Two vertical stainless water pins, each 46 mm in diameter, pass down through a steel arm on top of a cooler. One piece must hold both. Take the first pin's axis as datum: the second is at (69, 0), and the arm, 10 mm thick, has M8 threads at (34.5, 34) and (34.5, −34). Water at 10 bar pushes each pin upward with 1.13 kN. Fitters also tighten hoses into the pins' upper ends, so neither pin may turn. For service, both pins are drawn out upward together, with nothing removed from below. Cold water runs in one of them, so expect condensation. 500 a year.

Joining both pins to one plate stops them turning under a fitter's spanner, and lets them come out in one pull after two screws are undone. The plate is 8 mm stainless 304, laser cut, so it welds to the pins and needs no coating where condensation runs.

Its outline is a 58 mm wide slot shape round both pins, which leaves about 6 mm of metal beside each bore. Two ears, 20 mm wide, reach out to the arm's threads. The bores are 46.3 mm: the pins slip in and the weld gap stays small.

The pins pull up 34.5 mm either side of the screws. Across the screw line, 70 mm of metal remains: 1,134 × 34.5 / 747 mm³ = 52 MPa, a quarter of what 304 bears. Each M8 screw takes 1.13 kN. The 9 mm screw holes give the pins some play to find their seats below.

The model, in FreeCAD:

```python
"""Port plate. It holds both pintles, the water pins."""

import FreeCAD as App
import Part
from FreeCAD import Vector

M8_CLEAR = 9
RISER_SPAN = 69
PINTLE_D = 46
PORT_PLATE_T, PORT_PLATE_W, EAR_D, EAR_SCREWS = 8, 58, 20, [(RISER_SPAN / 2, y) for y in (-34, 34)]


def slot(a, b, width):
    """A plate with round ends centred on a and b."""
    along = (b - a).normalize() * (width / 2)
    side = Vector(-along.y, along.x, 0)
    outline = Part.Wire([
        Part.LineSegment(a - side, b - side).toShape(),
        Part.Arc(b - side, b + along, b + side).toShape(),
        Part.LineSegment(b + side, a + side).toShape(),
        Part.Arc(a + side, a - along, a - side).toShape(),
    ])
    return Part.Face(outline).extrude(Vector(0, 0, PORT_PLATE_T))


plate = slot(Vector(0, 0, 0), Vector(RISER_SPAN, 0, 0), PORT_PLATE_W)
ears = slot(Vector(*EAR_SCREWS[0], 0), Vector(*EAR_SCREWS[1], 0), EAR_D)
screw_holes = [
    Part.makeCylinder(M8_CLEAR / 2, PORT_PLATE_T, Vector(x, y, 0))  # M8
    for x, y in EAR_SCREWS
]
pintle_holes = [
    Part.makeCylinder(PINTLE_D / 2 + 0.15, PORT_PLATE_T, Vector(x, 0, 0))
    for x in (0, RISER_SPAN)
]

result = plate.fuse(ears).cut(screw_holes + pintle_holes).removeSplitter()
Part.show(result)
```
